This is the right-hand nose of a sample changer's plinth, beside the shaft in which a fork carries samples down. It must let warm air out, keep fingers from the electronics and the fork, and look finished. From the carousel's axis and the deck's top face, the shaft's cover has its flank at x = 42 mm. The plinth's side is at x = 127 and its open front at y = −180, and its underside is at z = −80, with the scanner's roof at −87. The deck is 2.3 mm thick and has two 3.4 mm holes at x = 116, y = −192 and −203. The deck's front edge, at y = −226, is turned down to z = −11. The shaft's side is open between y = −227 and −180, up to the deck, which is cut away above it in front of about y = −192. People will lift the unit here, with 50 N upward at x = 85, y = −220. Dry lab, 40 a year.

At 40 a year a hollow shape like this is best printed, and ASA is tough enough for handling. It is a box with 2 mm side, front and floor walls and a top sloping at 12°, kept 1 mm off the shaft's cover. Eight slots 5 mm wide go right through the 4.5 mm top. They pass air but not a finger, and a lip behind them closes the upper part of the box's open rear. Between the sloping top and the deck, though, there are 17 mm, and through an open gap a finger could reach the leads behind it. A 2 mm fence beside the shaft rises to z = −10, but where the deck is cut away a finger in the gap could get over it to the fork. So a 2.5 mm guard stands on the sloping top, under the deck's turned-down edge and back along the outer side. It ends 1 mm below the edge and the deck, and its front has eight upright slots, 5 mm wide and 13.6 mm high, so that no way into the gap is wider than 5 mm. The slots leave 8 × 5 × 13.6 = 544 mm² for the air, about a third of what the open gap would.

The part hangs from the deck by one ear, 20 mm wide, with holes for two M3 inserts. Lifting presses the ear up against the deck, but the hand is 21 mm outside the ear, so the screws must also hold it against prying, with at least 50 × 21 / 10 = 105 N. At the 14 mm neck, bending both ways adds up to about 4 MPa, without counting the guard's outer side, which joins the ear and helps it. Printing on the front wall keeps that stress within the layers instead of across them, but the ear and the guard's front then need support under them. The step, raised rib and pocket on top are appearance only.

The part in build123d (millimetres):

```python
"""Right grille."""

import math
from build123d import *

UP = (0, 0, 1)
DOWN = (0, 0, -1)
RIGHT = (1, 0, 0)


def grid(xs, ys, zs):
    return [(x, y, z) for x in xs for y in ys for z in zs]


def lifted(points, z):
    return [(p[0], p[1], z) for p in points]


SHEET = 2.28
GRILLE_SCREWS = grid((-82, 116), (-192, -203), (0,))
PLINTH_LEFT, PLINTH_RIGHT = -97, 127
PLINTH_FRONT = -180
PAN_SHEET = 1.21
SPACER_H = 70
BASE_T = 6.35
BASE_TOP = -SHEET - SPACER_H
PLINTH_BOTTOM = BASE_TOP - BASE_T - PAN_SHEET
GRILLE_FRONT, GRILLE_TOP, GRILLE_SLOPE, GRILLE_STEP_Y, GRILLE_WALL = -250, -19.7, 12, -233, 2
VENT_W, VENT_PITCH, VENT_REAR, VENT_FRONT, VENT_SHORT = 5, 8.45, -196, -222, -217
VENT_FIRST, VENT_COUNT, RIB_X = {1: 50, -1: -50}, {1: 8, -1: 4}, {1: 118, -1: -84}
GRILLE_POCKET, GRILLE_LIP, GRILLE_DIMPLE = (101, -226, 21.5, 13), -46, (87, -226)
RIB_W, SEAM_W, SEAM_DEPTH = 4.6, 0.8, 0.8
FENCE_FRONT, FENCE_TOP = -222, -10  # screens the shaft's side above the sloping top
EAR_W, EAR_NECK = 20, 14  # bears the unit's weight, if it is lifted by the grilles
LIP_DROP = 11  # the deck's turned-down edge
GUARD_T, GUARD_GAP, GUARD_BAR = 2.5, 1, 2  # keeps fingers out between the sloping top and the deck; fits between the dimple and the vents
TOWER_HALF = 42


def outline(points, plane=Plane.XY):
    """A face through (x, y) or (x, y, corner radius) points."""
    corners, ends = [Vector(p[0], p[1]) for p in points], []
    for k, (point, corner) in enumerate(zip(points, corners)):
        radius = point[2] if len(point) > 2 else 0
        before, after = (corners[k - 1] - corner).normalized(), (corners[(k + 1) % len(corners)] - corner).normalized()
        half = math.radians(before.get_angle(after)) / 2
        back = radius / math.tan(half) if radius else 0
        middle = corner + (before + after).normalized() * (radius / math.sin(half) - radius) if radius else None
        ends.append((corner + before * back, middle, corner + after * back))
    with BuildSketch(plane) as face:
        with BuildLine():
            for k, (start, middle, end) in enumerate(ends):
                if (start - ends[k - 1][2]).length > 1e-6:
                    Line(ends[k - 1][2], start)
                if middle is not None:
                    ThreePointArc(start, middle, end)
        make_face()
    return face.sketch


def side_plane(x):
    """y to the right and z up, at this x."""
    return Plane.YZ.offset(x)


def turn(profile, mode=Mode.ADD):
    """Revolves (radius, z) points about the z axis."""
    revolve(outline(profile, Plane.XZ), Axis.Z, mode=mode)


def rod(start, way, diameter, length, mode=Mode.ADD):
    with BuildSketch(Plane(start, z_dir=way)) as section:
        Circle(diameter / 2)
    extrude(section.sketch, length, mode=mode)


def facing(way, points, frame=Location()):
    return [frame * Plane(point, z_dir=way).location for point in points]


def holes(shape, way, points):
    """Sinks a hole of this shape at each point of the face that looks this way."""
    with BuildPart() as tool:
        turn([(0, 0), *shape, (0, shape[-1][1])] if shape[-1][0] else [(0, 0), *shape])
    with Locations(*facing(way, points)):
        add(tool.part, mode=Mode.SUBTRACT)


def plain(diameter, depth):
    return [(diameter / 2, 0), (diameter / 2, -depth)]


def grille_z(y):
    return GRILLE_TOP + (y - PLINTH_FRONT) * math.tan(math.radians(GRILLE_SLOPE))


side = 1

outer, inner, rear = {1: PLINTH_RIGHT, -1: PLINTH_LEFT}[side], side * (TOWER_HALF + 1), PLINTH_FRONT - 0.3
rib, screws = RIB_X[side], [p for p in GRILLE_SCREWS if p[0] * side > 0]
flank = rib - side * RIB_W / 2

def wedge(x0, x1, y0, y1, over, under, mode=Mode.ADD):
    low = [(y1, grille_z(y1) + under), (y0, grille_z(y0) + under)] if under > -20 else [(y1, under), (y0, under)]
    extrude(outline([(y0, grille_z(y0) + over), (y1, grille_z(y1) + over), *low], side_plane(min(x0, x1))), abs(x1 - x0), dir=RIGHT, mode=mode)

with BuildPart() as nose:
    wedge(inner, outer, GRILLE_FRONT, rear, 0, PLINTH_BOTTOM)
    wedge(inner + side * GRILLE_WALL, outer - side * GRILLE_WALL, GRILLE_FRONT + GRILLE_WALL, rear, -4.5, PLINTH_BOTTOM + GRILLE_WALL, Mode.SUBTRACT)
    wedge(inner, outer, rear - GRILLE_WALL, rear, -1, GRILLE_LIP)
    wedge(inner, flank, GRILLE_FRONT, GRILLE_STEP_Y, 1, -2, Mode.SUBTRACT)
    wedge(flank, flank + side * RIB_W, GRILLE_STEP_Y - 5, rear, 1.5, -1)
    wedge(flank - side * SEAM_W, flank, GRILLE_STEP_Y, VENT_REAR, 1, -SEAM_DEPTH, Mode.SUBTRACT)
    for k in range(VENT_COUNT[side]):
        x = VENT_FIRST[side] + side * k * VENT_PITCH
        wedge(x - VENT_W / 2, x + VENT_W / 2, VENT_SHORT if k > 4 else VENT_FRONT, VENT_REAR, 1, -6, Mode.SUBTRACT)
    if side > 0:
        x, y, width, depth = GRILLE_POCKET
        wedge(x - width / 2, x + width / 2, y - depth / 2 - 1, y + depth / 2, 1, -2, Mode.SUBTRACT)
        wedge(inner + 2, rib - 3, GRILLE_STEP_Y - 5, GRILLE_STEP_Y - 2, 0.5, -3)
        rod((*GRILLE_DIMPLE, grille_z(GRILLE_DIMPLE[1]) + 1), DOWN, 2, 1 + SEAM_DEPTH, Mode.SUBTRACT)
        fence = [(FENCE_FRONT, grille_z(FENCE_FRONT) - 1), (FENCE_FRONT, FENCE_TOP, 2), (rear, FENCE_TOP), (rear, grille_z(rear) - 1)]
        extrude(outline(fence, side_plane(inner)), GRILLE_WALL, dir=RIGHT)
        # The guard's front stands under the deck's turned-down edge; its outer side rises behind that edge to the deck
        front, top, sill = FENCE_FRONT - GUARD_T, -LIP_DROP - GUARD_GAP, grille_z(FENCE_FRONT) + 1
        guard = [(front, grille_z(front) - 3), (front, top), (FENCE_FRONT, top), (FENCE_FRONT, grille_z(FENCE_FRONT) - 3)]
        extrude(outline(guard, side_plane(inner)), outer - inner, dir=RIGHT)
        opening = [(front - 1, sill), (front - 1, top - GUARD_BAR), (FENCE_FRONT + 1, top - GUARD_BAR), (FENCE_FRONT + 1, sill)]
        for k in range(VENT_COUNT[side]):  # in line with the vents
            extrude(outline(opening, side_plane(VENT_FIRST[side] + k * VENT_PITCH - VENT_W / 2)), VENT_W, dir=RIGHT, mode=Mode.SUBTRACT)
        guard_side = [(FENCE_FRONT, grille_z(FENCE_FRONT) - 1), (FENCE_FRONT, -SHEET - GUARD_GAP, 2), (rear, -SHEET - GUARD_GAP), (rear, grille_z(rear) - 1)]
        extrude(outline(guard_side, side_plane(outer - GUARD_T)), GUARD_T, dir=RIGHT)
    ear = [(rear, -SHEET), (screws[1][1] - 5, -SHEET), (screws[1][1] - 5, -10), (rear - EAR_NECK, -14), (rear - EAR_NECK, grille_z(rear - EAR_NECK) - 3), (rear, grille_z(rear) - 3)]
    extrude(outline(ear, side_plane(screws[0][0] - EAR_W / 2)), EAR_W, dir=RIGHT)
    holes(plain(4, 6), UP, lifted(screws, -SHEET))

result = nose.part
```
